We need the support that carries a patrol robot's camera mast from the frame up to the underside of the lid. Take the mast axis as centre, x across, y along the robot, and z = 0 on top of the frame.

- Frame: two cross tubes, 25.4 mm wide, at y = ±86, with M6 threads at x = ±50.
- Mast: it lands at z = 129.4 on four 12 mm sleeves at x, y = ±27. Its M6 screws come from above, and nobody can hold a nut below.
- Two 5 mm pins at x = ±38 point down from the mast and end 3 mm below the landing plane. Their spacing can vary a little.
- Three leads with 9 × 4 mm plugs pass down the middle.
- The lid's underside is also at 129.4. An electronics tray begins at y = 107.

The mast weighs 10.5 kg, centred 180 mm above the landing. Count 3 g down and 1 g sideways. It is dry inside, but dew forms. 100 a year.

Two rows of threads 172 mm apart and one small landing above them suggest a hat section: one 3.04 mm steel sheet, laser cut, bent four times and zinc plated against dew. It is 136 mm wide, so it takes both threads of each tube.

The legs lean inward from 71 to 46 mm off the axis, which leaves the feet open to a straight hex key. Counting the feet as hinges, 3 g down and 1 g sideways put 154 + 183 N on one of them. At the landing screws that makes 337 × 59 - 52 × 126 = 13,300 N·mm, or 73 MPa through the screw holes.

The top has 8.7 mm holes for M6 clinch nuts, pressed in from below, so the screws need no second hand and the top stays flush under the lid. One pin gets a 5.1 mm round hole and locates the mast. The other gets a 7.1 × 5.1 mm slot and only stops it turning, so pin spacing can't jam it. A 35 mm hole passes the leads.

The part in FreeCAD (millimetres):

```python
"""Head stand."""

import FreeCAD as App
import Part
from FreeCAD import Vector

SIDES = (1, -1)  # left, right
STOUT = 3.04
SKIRT_Z = 450
LID_TOP = 583
LID_WALL = 3.6
CROSS_HOLES = (-125, -50, 50, 125)
CLINCH = {3: (4.2, 6.3, 1.5), 4: (5.4, 7.9, 2), 6: (8.7, 11, 4)}  # thread: hole, body, height
STAND_FOOT = 86
STAND_TOP = LID_TOP - LID_WALL
RISER_PITCH = 54
MAST_PIN = 5
RISER_PINS = [(-38, 0), (38, 0)]
PIN_HOLE = MAST_PIN + 0.1
PIN_SLOT = PIN_HOLE + 2  # the length of the stand's slot for the second pin
CENTRE = [(0, 0)]
CLEAR = {2: 2.4, 3: 3.4, 4: 4.5, 5: 5.5, 6: 6.6, 8: 9}


def square_of(a, b=None, at=(0, 0)):
    return [(at[0] + i * a / 2, at[1] + k * (b or a) / 2) for i in SIDES for k in SIDES]


def mirrored(half):
    """A whole outline from its +x or -x half."""
    return [*half, *[(-x, y) for x, y in half[::-1] if x]]


def hole(d, z0, z1, spots=CENTRE):
    """Cutters for round holes."""
    return [Part.makeCylinder(d / 2, z1 - z0, Vector(x, y, z0)) for x, y in spots]


def slot(length, width, z0, z1, spots=CENTRE):
    """Cutters for slots along x."""
    r = width / 2
    c = length / 2 - r
    outline = Part.Wire([
        Part.LineSegment(Vector(-c, -r, 0), Vector(c, -r, 0)).toShape(),
        Part.Arc(Vector(c, -r, 0), Vector(c + r, 0, 0), Vector(c, r, 0)).toShape(),
        Part.LineSegment(Vector(c, r, 0), Vector(-c, r, 0)).toShape(),
        Part.Arc(Vector(-c, r, 0), Vector(-c - r, 0, 0), Vector(-c, -r, 0)).toShape(),
    ])
    cutter = Part.Face(outline).extrude(Vector(0, 0, z1 - z0))
    return [cutter.translated(Vector(x, y, z0)) for x, y in spots]


def bent(points, t, radius, width):
    """Bent sheet, centred on x = 0: one face runs through the (y, z) points and the metal lies to its left; radius is the inside radius."""
    line = [Vector(0, y, z) for y, z in points]
    normals = [Vector(0, a.z - b.z, b.y - a.y).normalize() for a, b in zip(line, line[1:])]
    other = [p + (a + b) * (t / (1 + a.dot(b))) for p, a, b in zip(line, normals[:1] + normals, normals + normals[-1:])]
    section = Part.Face(Part.makePolygon(line + other[::-1] + line[:1]))
    sheet = section.translated(Vector(-width / 2, 0, 0)).extrude(Vector(width, 0, 0))

    inner, outer = [], []
    for k in range(1, len(line) - 1):
        left_turn = normals[k - 1].cross(normals[k]).x > 0
        inner.append(other[k] if left_turn else line[k])
        outer.append(line[k] if left_turn else other[k])
    for r, corners in ((radius, inner), (radius + t, outer)):
        edges = [e for e in sheet.Edges if any((e.CenterOfMass - p).Length < 0.001 for p in corners)]
        sheet = sheet.makeFillet(r, edges)
    return sheet


STAND_SCREWS = square_of(2 * CROSS_HOLES[2], 2 * STAND_FOOT)

top = STAND_TOP - SKIRT_Z - STOUT
stand = bent(mirrored([(-STAND_FOOT - 13, 0), (-STAND_FOOT + 15, 0), (-46, top)]), STOUT, 4, 2 * 68)
cutters = [
    *hole(CLEAR[6], 0, STOUT, STAND_SCREWS),
    *hole(CLINCH[6][0], top, top + STOUT, square_of(RISER_PITCH)),
    *hole(PIN_HOLE, top, top + STOUT, RISER_PINS[:1]),  # one pin locates the mast
    *slot(PIN_SLOT, PIN_HOLE, top, top + STOUT, RISER_PINS[1:]),  # the other only clocks it
    *hole(35, top, top + STOUT),
]

result = stand.cut(cutters)
Part.show(result)
```
